Design the core of a small solar rotor. It carries the winding, and it joins two solar panels to the shaft.

- Panels: 46 x 27 mm, parallel, backs 10 mm apart, glued to the part's two faces. Their long edges run along the shaft. In gluing, panels and part stand together on a flat plate, so the part must be flush with those edges.
- Shaft: 4 mm drawn and anodised aluminium rod, glued in, midway between the panels and through the centre.
- Winding: two round coils, one on each side of the shaft, lying parallel to the panels. Each is 1.67 mm wide, 19 mm inside and 26.5 mm outside, wound from 0.2 mm enamelled wire.
- The inner ends of the two coils are spliced near the centre, clear of the shaft.
- The rotor turns at up to 1,600 rpm in a magnetic field. It must be light and balanced.
- Air reaches 50 °C, and sunlit panels run hotter.
- Quantity: 1,000 a year.

The part is a bobbin, 27 mm across and 10 mm long, so its rims lie flush with the panels' long edges. ABS is light, insulates, carries no eddy currents and softens only near 95 °C. At 1,000 a year it is turned from black rod, with rim and grooves cut in one chucking, then cross-drilled and reamed in a jig.

The 10 mm length is the tight budget: two 0.8 mm flanges, two 1.7 mm grooves and 5 mm in the middle. The 4.03 mm shaft hole takes most of that middle and leaves 0.5 mm beside each groove, which is thin but has the glued shaft behind it. The flanges need backing during winding; later the panels support them.

The grooves go down to 19 mm diameter. A 15 mm bore saves weight and makes room for the splice, and still leaves the shaft 6 mm of glued hole on each side. A 1.2 mm hole through each groove's floor leads the wire into the bore.

The model, in CadQuery:

```python
"""Coil former."""

import cadquery as cq

PANEL_W = 27
FORMER_D, FORMER_L = PANEL_W, 10
FORMER_BORE, FORMER_CHAMFER, FLANGE_T, GROOVE_D, GROOVE_W, LEAD_HOLE = 15, 0.2, 0.8, 19, 1.7, 1.2
SHAFT_HOLE = 4.03  # reamed; the anodised rod slides in, and thin glue wicks round it
GROOVE_Z = FORMER_L / 2 - FLANGE_T - GROOVE_W / 2

former = (
    cq.Workplane("XY")
    .cylinder(FORMER_L, FORMER_D / 2)
    .edges("%CIRCLE")
    .chamfer(FORMER_CHAMFER)
)
for z in (GROOVE_Z, -GROOVE_Z):
    groove = (
        cq.Workplane("XY", origin=(0, 0, z - GROOVE_W / 2))
        .circle(FORMER_D)
        .circle(GROOVE_D / 2)
        .extrude(GROOVE_W)
    )
    former = former.cut(groove)

former = former.faces(">Z").workplane(origin=(0, 0, 0)).hole(FORMER_BORE)
former = former.cut(cq.Workplane("XZ").circle(SHAFT_HOLE / 2).extrude(FORMER_D, both=True))

# a hole in the floor of each groove takes the start of the wire into the bore
for side in (-1, 1):
    lead_hole = (
        cq.Workplane("YZ", origin=(0, 0, side * GROOVE_Z))
        .circle(LEAD_HOLE / 2)
        .extrude(-side * GROOVE_D / 2)
    )
    former = former.cut(lead_hole)

result = former
```
